This bulkhead stands at the back of the fuel bay in a 160 kg VTOL drone and carries its two rear legs; it stands inside a 1.6 mm egg-shaped skin, 414 mm wide outside and reaching from 328 to 807 mm above the ground. Measured from the centreline and the ground, it takes 40 x 6 mm tongues from level panels at x = ±55 with undersides at 515 and 606, 40 mm high and 9 mm thick tongues from upright panels at x = ±125, height 675, and leg sockets at x = ±101, height 445, turned 25 degrees, each on four M6 screws in a 50 x 60 pattern. Each leg brings about 900 N up and 480 N fore or aft, with a metal tie and bonded doublers sharing the bending; a 30 x 1.1 mm strip runs under the frame along the keel, spills behind it must reach drains ahead at x = ±26, hoses and leads pass above the upper panel, and 30 are needed a year.

The frame has to locate four panels and two legs on one outline, so I cut everything in one pass on the laser from 6 mm plywood. It bonds all round to the skin.

The upward leg load by itself is mild: 900 N over four screws is 225 N each, or 225 / (6 × 6) = 6.3 MPa of bearing. Its lever matters more. The foot stands at x = 300, 199 mm outboard of the socket, so the same load twists the socket by 900 × 0.199 = 179 N m. On screws 39 mm from the middle of their pattern that would be 179,000 / (4 × 39) = 1,150 N each, five times the direct share. The metal tie takes this twist across to the other socket, and leaves the plywood the weight.

The 480 N fore or aft acts at the ground, 445 mm below the socket, and bends the frame by 214 N m. If half goes up and half down, over the 150 mm or so from the doubler's inner edge to the skin, 6 mm plywood alone would see 107,000 / (150 × 6² / 6) = 119 MPa and break. With the 9 mm doubler bonded on it sees 107,000 / (150 × 15² / 6) = 19 MPa, which it stands. So I add no thickness to the frame itself, but it must not take a landing without its tie and doublers.

Tongue slots have 0.2 mm of play, so the panels locate the frame while the glue sets. A window of 196 x 128 mm above the upper panel passes hoses and leads; its corners are 40 mm in radius to spread the stress. Round holes of 40 and 56 mm lie on the centreline.

At the foot, a 31 mm wide notch seats the keel strip. Two half-round notches of 6 mm radius at x = ±26 let fuel or rain run forward to the drains instead of standing behind the frame.

CAD program (FreeCAD, mm):

```python
"""Rear frame, drawn flat: X runs across from the centreline, Y is the height above the ground, and Z runs forward from the middle of the plywood."""

import math
import FreeCAD as App
import Part
from FreeCAD import Vector

BOND = 0.15  # glue line
PLY = 6
SIDE_PLY = 9
CLEAR = {3: 3.4, 4: 4.5, 5: 5.5, 6: 6.6, 8: 9}
HULL = ((20, 24, 472, 497, 517), (32, 54, 440, 495, 535), (62, 92, 394, 490, 560), (130, 141, 338, 483, 596), (260, 188, 293, 477, 646),
        (420, 216, 279, 476, 705), (600, 229, 276, 478, 767), (790, 232, 278, 482, 812), (1000, 231, 282, 488, 825), (1250, 224, 298, 497, 821),
        (1500, 200, 340, 508, 800), (1740, 150, 405, 520, 745), (1800, 133, 425, 523, 726))
HULL_WALL = 1.6
STRIP_INSET = HULL_WALL + BOND
STRIP_WALL = 1.1
KEEL_STRIP = 30
BELLY_HOLES = ((30, 40, 850), (10, 26, 931), (10, 26, 1400))  # diameter, x and station of the air outlets and the tank bay's drains
LIMBER_D, LIMBER_X = 12, BELLY_HOLES[-1][1]  # notches in the rear frame's foot, by which the fuel pump's bay runs to the drains ahead of it
WEDGE_BOND = 0.03  # the thin end of the glue line between the rear frame's square edge and the sloping keel strip
REAR_FRAME_Y = 1440
REAR_FLOOR_Z = 515
SHELF_Z = 606
SIDE_FRAME_X = 125
TAB, TAB_X, SIDE_TAB_Z = 40, 55, 675
LEG_LEAN = 25
LEG_LENGTH = 500
ANKLE_Z = 18
REAR_FOOT_X = 300
SOCKET = (63.5, 90, 34.925)
SOCKET_DEPTH = 74
SOCKET_HOLES = ((-25, -30), (25, -30), (-25, 30), (25, 30))
X = Vector(1, 0, 0)


def holes(d, points):
    return [Part.makeCylinder(d / 2, PLY, Vector(x, y, -PLY / 2)) for x, y in points]


def windows(width, height, points, radius=0):
    cutters = []
    for x, y in points:
        box = Part.makeBox(width, height, PLY, Vector(x - width / 2, y - height / 2, -PLY / 2))
        if radius:
            box = box.makeFillet(radius, [e for e in box.Edges if e.BoundBox.ZLength > PLY / 2])
        cutters.append(box)
    return cutters


def nose_lead(rows):
    """How far ahead of its first row a round nose would close."""
    (y0, r0, *_), (y1, r1, *_) = rows[:2]
    return (y1 - y0) * r0 ** 2 / (r1 ** 2 - r0 ** 2) if r1 > r0 else 2000


def eased(rows, u):
    """The values at u, on curves through the rows that never overshoot them."""
    knots = [row[0] for row in rows]
    gaps = [b - a for a, b in zip(knots, knots[1:])]
    rates = [[(q - p) / gap for p, q in zip(a[1:], b[1:])] for a, b, gap in zip(rows, rows[1:], gaps)]
    slopes = [rates[0], *([2 * p * q / (p + q) if p * q > 0 else 0 for p, q in zip(a, b)] for a, b in zip(rates, rates[1:])), rates[-1]]
    k = min(max(sum(knot <= u for knot in knots) - 1, 0), len(rows) - 2)
    t, h = (u - knots[k]) / gaps[k], gaps[k]
    return [(1 + 2 * t) * (1 - t) ** 2 * a + t * (1 - t) ** 2 * h * p + t * t * (3 - 2 * t) * b + t * t * (t - 1) * h * q
            for a, b, p, q in zip(rows[k][1:], rows[k + 1][1:], slopes[k], slopes[k + 1])]


def faired(rows, y):
    """Half width, keel, widest line and spine at station y."""
    knot = lambda s: math.sqrt(s - rows[0][0] + nose_lead(rows))
    return eased([(knot(row[0]), *row[1:]) for row in rows], knot(y))


def inset_row(rows, y, inset):
    """The row at station y of the surface that lies inset inside the body."""
    row = faired(rows, y)
    slopes = [(b - a) / 0.01 for a, b in zip(row, faired(rows, y + 0.01))]
    return [v + way * inset * math.hypot(1, s) for v, s, way in zip(row, slopes, (-1, 1, 0, -1))]


def body_point(row, turn, side=1):
    half, keel, mid, spine = row
    return Vector(side * half * math.cos(turn), mid + (spine - mid if turn > 0 else mid - keel) * math.sin(turn), 0)


def smooth_edge(points, start, end):
    """A cubic spline through evenly timed points, with the given end tangents and continuous curvature."""
    last = len(points) - 1
    tangents = [start] + [Vector() for _ in range(last - 1)] + [end]
    for _ in range(60):
        for k in range(1, last):
            tangents[k] = ((points[k + 1] - points[k - 1]) * 3 - tangents[k - 1] - tangents[k + 1]) * 0.25
    poles = [points[0]]
    for k in range(last):
        poles += [points[k] + tangents[k] * (1 / 3), points[k + 1] - tangents[k + 1] * (1 / 3)]
    poles.append(points[-1])
    curve = Part.BSplineCurve()
    curve.buildFromPolesMultsKnots(poles, [4] + [2] * (last - 1) + [4], [float(k) for k in range(last + 1)], False, 3)
    return curve.toShape()


def body_section(row):
    step = row[0] * math.pi / 12
    return Part.Wire([smooth_edge([body_point(row, math.radians(15 * k - 90), side) for k in range(13)], X * (side * step), X * (-side * step))
                      for side in (1, -1)])


def hull_outline(y0, y1, inset=HULL_WALL + BOND):
    """The plywood within the outline of a frame that stands between two stations."""
    rows = [inset_row(HULL, y, inset) for y in (y0, y1)]
    row = (min(r[0] for r in rows), max(r[1] for r in rows), rows[0][2], min(r[3] for r in rows))
    face = Part.Face(body_section(row))
    face.translate(Vector(0, 0, -PLY / 2))
    return face.extrude(Vector(0, 0, PLY))


def keel_notch(y, width=KEEL_STRIP + 1, depth=STRIP_WALL + BOND):
    """The keel strip's seat, to be cut from the frame."""
    return windows(width, 2 * HULL[0][3], [(0, 0)])[0].cut(hull_outline(y, y + PLY, STRIP_INSET + depth))


def tab_slots(z, play=0.2):
    return windows(TAB + play, PLY + play, [(side * TAB_X, z + PLY / 2) for side in (1, -1)])


def socket_holes(foot_x):
    lean = math.radians(LEG_LEAN)
    points = []
    for across, along in SOCKET_HOLES:
        up = LEG_LENGTH - SOCKET_DEPTH + SOCKET[1] / 2 + along
        x = foot_x - up * math.sin(lean) - across * math.cos(lean)
        z = ANKLE_Z + up * math.cos(lean) - across * math.sin(lean)
        points += [(x, z), (-x, z)]
    return points


belly = inset_row(HULL, REAR_FRAME_Y + PLY, 0)
foot = body_point(belly, -math.acos(LIMBER_X / belly[0])).y + STRIP_INSET
limbers = [(side * LIMBER_X, foot) for side in (1, -1)]

cutters = [keel_notch(REAR_FRAME_Y, depth=STRIP_WALL + WEDGE_BOND)]
cutters += windows(196, 128, [(0, SHELF_Z + 88)], 40)
for z in (REAR_FLOOR_Z, SHELF_Z):
    cutters += tab_slots(z)
cutters += windows(SIDE_PLY + 0.2, TAB + 0.2, [(side * SIDE_FRAME_X, SIDE_TAB_Z) for side in (1, -1)])
cutters += holes(CLEAR[6], socket_holes(REAR_FOOT_X))
for d, points in [(40, [(0, 378)]), (56, [(0, 564)]), (LIMBER_D, limbers)]:
    cutters += holes(d, points)

result = hull_outline(REAR_FRAME_Y, REAR_FRAME_Y + PLY).cut(cutters)
Part.show(result)
```
